- Holds a depth camera above and behind a spinning laser scanner on a robot's deck.
- Datum: the scanner's axis on the deck's top face; y rearward.
- Scanner: 76 across, 42 high, with its scan plane 31 above the deck. The stand may hide at most 10 degrees of its view.
- Deck: M3 screws come up at (±30.3, 72.5) and (±36.3, 82.9).
- Camera: foot 60 wide, reaching 23 ahead of its screw and 35 behind. M6 thread, 8 deep, entered from below at (0, 46.5). The lens lies 33.5 above the foot and must be at least 78 above the deck.
- The camera's lead comes down behind the stand and needs tying to it.
- Loads at the camera: 100 N down, or 50 N from any side.
- Indoors; 500 a year.

The scanner's view decides the shape. Each leg is a flat plate standing on a ray from the scanner's axis, 30 degrees to either side of straight back. At the scan plane its front edge is 62 mm away, so a 2 mm sheet hides 1.85 degrees, and the pair under 4.

The two legs lie at 60 degrees to each other, so a push through the scanner's axis, where their planes meet, splits into forces along those planes, where the plates are stiff. A sideways push at the camera passes 46.5 mm behind that axis, so it also twists the stand, by 50 x 46.5 = 2.3 N m. The legs stand 76 mm from the axis at mid-height and take the twist flatwise, with 2300 / (2 x 76) = 15 N each. That leaves 50 - 2 x 15 x cos 30 = 24 N along each plane. Even over a leg's full 66 mm, the 15 N makes only 1 N m, or 50 N/mm² in a section of 29.5 x 2 mm, against a yield of about 160.

One blank of aluminium 5052-H32 makes the legs, top and feet, laser-cut and folded. Feet and top both fold inward. The feet are 17 mm wide and take clinch nuts in 4.2 mm holes. The top stands 66 mm high, which puts the lens 99.5 mm above the deck. It has a 6.6 mm hole for the camera's screw and two 3.4 mm holes for cable ties.

The fore-and-aft knock, 50 x 99.5 = 5 N m, goes through the folded feet. They are the part to test.

The part in FreeCAD (millimetres):

```python
"""Camera arch. Its origin lies on the lidar's axis."""

import FreeCAD as App
import Part
from FreeCAD import Vector
from math import cos, radians, sin

M3_CLEAR = 3.4
CLINCH_HOLE = 4.2  # self-clinching M3 nuts
ARCH_SHEET = 2
ARCH_BEND = 2 * ARCH_SHEET
ARCH_H = 66
ARCH_ANGLE = 30
LEG_FRONT = [(66.5, ARCH_BEND), (59, 49.5), (57, 56.5), (53, ARCH_H - ARCH_BEND)]
LEG_REAR = [(96, ARCH_BEND), (89.5, 33.5), (86.5, ARCH_H - ARCH_BEND)]
ARCH_TOP_FRONT = (14, 37)
ARCH_TOP_REAR = (27, 84)
FOOT_W = 16
FOOT_TAPER = 6
FOOT_SCREWS = [(78, -10), (90, -10)]  # along and across the ray
TIE_HOLE = (76, -9)
LIDAR_Y = -20
CAMERA_Y = 26.5


def both_sides(points):
    """An outline from the points of its +x half."""
    return [*points, *[Vector(-p.x, p.y, p.z) for p in reversed(points)]]


def on_ray(along, across, z=0, side=1):
    """A point beside the ray of an arch leg, from the lidar's axis."""
    a = radians(ARCH_ANGLE)
    return Vector(side * (along * sin(a) + across * cos(a)), along * cos(a) - across * sin(a), z)


def folded(radius):
    """One face of the folded sheet in section, with its bend radius."""
    low, high = ARCH_BEND, ARCH_H - ARCH_BEND
    mid = radius * sin(radians(45))
    foot = on_ray(0, -FOOT_W, low - radius)
    p1 = on_ray(0, root, low - radius)
    p2 = on_ray(0, root + radius, low)
    p3 = on_ray(0, root + radius, high)
    p4 = on_ray(0, root, high + radius)
    end = on_ray(0, root - 1, high + radius)
    edges = [
        Part.LineSegment(foot, p1).toShape(),
        Part.Arc(p1, on_ray(0, root + mid, low - mid), p2).toShape(),
        Part.LineSegment(p2, p3).toShape(),
        Part.Arc(p3, on_ray(0, root + mid, high + mid), p4).toShape(),
        Part.LineSegment(p4, end).toShape(),
    ]
    return edges, foot, end


def outline(points):
    """A polygon."""
    return Part.Face(Part.makePolygon([*points, points[0]]))


skin = ARCH_SHEET / 2
root = skin - ARCH_BEND

# Folded sheet, extruded along the ray
outer, outer_foot, outer_end = folded(ARCH_BEND)
inner, inner_foot, inner_end = folded(ARCH_BEND - ARCH_SHEET)
section = Part.Face(Part.Wire([
    *outer,
    Part.LineSegment(outer_end, inner_end).toShape(),
    *reversed(inner),
    Part.LineSegment(inner_foot, outer_foot).toShape(),
]))
leg = section.extrude(on_ray(LEG_REAR[0][0], 0))

# Side view of the leg
front = [on_ray(x, -FOOT_W, z) for x, z in LEG_FRONT]
rear = [on_ray(x, -FOOT_W, z) for x, z in LEG_REAR]
side_view = Part.Wire([
    *Part.makePolygon([
        rear[0],
        on_ray(LEG_REAR[0][0], -FOOT_W),
        on_ray(LEG_FRONT[0][0], -FOOT_W),
        *front[:2],
    ]).Edges,
    Part.Arc(*front[1:]).toShape(),
    *Part.makePolygon([
        front[-1],
        on_ray(LEG_FRONT[-1][0], -FOOT_W, ARCH_H),
        on_ray(LEG_REAR[-1][0], -FOOT_W, ARCH_H),
        rear[-1],
    ]).Edges,
    Part.Arc(*reversed(rear)).toShape(),
])
leg = leg.common(Part.Face(side_view).extrude(on_ray(0, 2 * FOOT_W)))

# Foot
toe = LEG_FRONT[0][0]
taper = [on_ray(toe, root), on_ray(toe, -FOOT_W), on_ray(toe + FOOT_TAPER, -FOOT_W)]
leg = leg.cut(outline(taper).extrude(Vector(0, 0, ARCH_SHEET)))
for screw in FOOT_SCREWS:
    leg = leg.cut(Part.makeCylinder(CLINCH_HOLE / 2, ARCH_SHEET, on_ray(*screw)))

# Top, between the two legs
top = [
    Vector(*ARCH_TOP_FRONT, ARCH_H),
    on_ray(LEG_FRONT[-1][0], root - 1, ARCH_H),
    on_ray(LEG_REAR[-1][0], root - 1, ARCH_H),
    Vector(*ARCH_TOP_REAR, ARCH_H),
]
plate = outline(both_sides(top)).extrude(Vector(0, 0, -ARCH_SHEET))
other_leg = leg.mirror(Vector(0, 0, 0), Vector(1, 0, 0))
arch = plate.multiFuse([leg, other_leg]).removeSplitter()

under = ARCH_H - ARCH_SHEET
arch = arch.cut(Part.makeCylinder(6.6 / 2, ARCH_SHEET, Vector(0, CAMERA_Y - LIDAR_Y, under)))
for side in (-1, 1):
    arch = arch.cut(Part.makeCylinder(M3_CLEAR / 2, ARCH_SHEET, on_ray(*TIE_HOLE, under, side)))

result = arch
Part.show(result)
```
